The front sheet of a servo motor's stator, which is a pack of 168 sheets, 58.8 mm long. The outline chosen here serves the whole pack.
- Datum: motor axis, with a tooth at 0°.
- Housing: aluminium, 74 mm bore. The pack must still be tight, at nominal size, 75 K warmer.
- Rotor: eight poles, 43.2 mm diameter.
- Twelve coils, one to a tooth; each tooth carries 0.6 mWb. The winding needle needs 2.1 mm at the slot's mouth.
- End insulator: four 1.9 mm pegs, 34.4 mm from the axis, at 0° and every 90°.
- Next sheet: eight pressed-up bosses, 1.61 mm across and 0.2 mm high, at the same radius behind the other teeth.
- The pack leaves the press in one piece, and must not lock to the pack before it.
- 30,000 a year.

Flux sets the widths. A 6.2 mm tooth carries 0.0006 / (0.0062 × 0.0588) = 1.65 T, about as far as this steel goes before it costs much magnet. With eight poles, neighbouring teeth are 120° apart in phase, so the yoke between them carries at most 1/√3 of a tooth's flux, 0.35 mWb. For that 4 mm is enough: at the slot's corners 3.7 mm is left, which gives 0.00035 / (0.0037 × 0.0588) = 1.6 T, no more than in the teeth. Thin 0.35 mm sheet keeps eddy losses down.

The outside is 74.1 mm. Of that 0.1 mm of grip, 74 × 11e-6 × 75 = 0.06 mm goes when hot, and 0.04 mm is left. The 44 mm bore leaves 0.4 mm round the rotor, and the slots open 2.4 mm for the needle.

A progressive die stamps it. At the eight boss positions this sheet is pierced right through, 1.6 mm, where the others are pressed up. The next sheet's bosses grip in the holes, but nothing stands out in front to catch the previous pack. These holes and the four 2 mm peg holes lie behind the teeth, where the flux divides.

CAD program (FreeCAD, mm):

```python
"""Stator end sheet."""

import math
import FreeCAD as App
import Part
from FreeCAD import Vector

STATOR_BORE = 74
SLOTS = 12
SHEET_T = 0.35
STATOR_D, GAP_D = STATOR_BORE + 0.1, 44  # shrink fit; 0.04 of it is left at 100 C
TOOTH_W, YOKE, SLOT_MOUTH, TIP_EDGE, TIP_ROOT, TIP_CORNER, SLOT_CORNER = 6.2, 4, 2.4, 23, 24.3, 0.5, 0.75
SLOT_FLOOR = STATOR_BORE / 2 - YOKE
INTERLOCK_D = 1.6  # half-sheared: the die presses each into the pit of the sheet before
PEG_R = 34.4
PEG_HOLE = 2


def turned(point, degrees):
    """A corner (x, y) turned about the origin."""
    c, s = math.cos(math.radians(degrees)), math.sin(math.radians(degrees))
    return (point[0] * c - point[1] * s, point[0] * s + point[1] * c)


def on_circle(diameter, count):
    return [turned((diameter / 2, 0), 360 * k / count) for k in range(count)]


def both_sides(upper):
    return upper + [(x, -y, radius) for x, y, radius in reversed(upper)]


def outline(corners):
    """A closed face through corners (x, y, radius)."""
    points = [Vector(x, y, 0) for x, y, radius in corners]
    arcs = []
    for i, point in enumerate(points):
        radius = corners[i][2]
        back = (points[i - 1] - point).normalize()
        ahead = (points[(i + 1) % len(points)] - point).normalize()
        half = back.getAngle(ahead) / 2
        reach = radius / math.tan(half)
        middle = (back + ahead).normalize() * (radius / math.sin(half) - radius)
        arcs.append((point + back * reach, point + middle, point + ahead * reach))
    edges = []
    for i, arc in enumerate(arcs):
        edges.append(Part.LineSegment(arcs[i - 1][2], arc[0]).toShape())
        edges.append(Part.Arc(*arc).toShape())
    return Part.Face(Part.Wire(edges))


HALF_SLOT = 180 / SLOTS


def on_flank(along):
    """A point on the tooth's flank above the slot that lies on +x."""
    return turned((along, -TOOTH_W / 2), HALF_SLOT)


def slot_corner():
    """Where that flank meets the slot's floor."""
    a = math.radians(HALF_SLOT)
    return (*on_flank((SLOT_FLOOR - TOOTH_W / 2 * math.sin(a)) / math.cos(a)), SLOT_CORNER)


def tip_corner():
    """Where the tip meets the flank."""
    return (*on_flank(TIP_ROOT), TIP_CORNER)


SLOT_OUTLINE = both_sides([(GAP_D / 2 - 1, SLOT_MOUTH / 2, 0.3), (TIP_EDGE, SLOT_MOUTH / 2, 0.3), tip_corner(), slot_corner()])
STATOR_INTERLOCKS = [place for k, place in enumerate(on_circle(2 * PEG_R, SLOTS)) if k % 3]

Z = Vector(0, 0, 1)

# The bore's seam is turned into a slot's mouth, so that no tooth tip is split
bore = Part.makeCylinder(GAP_D / 2, SHEET_T).rotated(Vector(0, 0, 0), Z, HALF_SLOT)
blank = Part.makeCylinder(STATOR_D / 2, SHEET_T).cut(bore)

slot = outline(SLOT_OUTLINE).extrude(Z * SHEET_T)
slots = [slot.rotated(Vector(0, 0, 0), Z, HALF_SLOT + 360 * k / SLOTS) for k in range(SLOTS)]
pegs = [Part.makeCylinder(PEG_HOLE / 2, SHEET_T, Vector(x, y, 0)) for x, y in on_circle(2 * PEG_R, 4)]

# A pack's end sheet is pierced at its interlocks, which parts it from the pack before.
interlocks = [Part.makeCylinder(INTERLOCK_D / 2, SHEET_T, Vector(x, y, 0)) for x, y in STATOR_INTERLOCKS]

result = blank.cut(slots + pegs + interlocks)
Part.show(result)
```
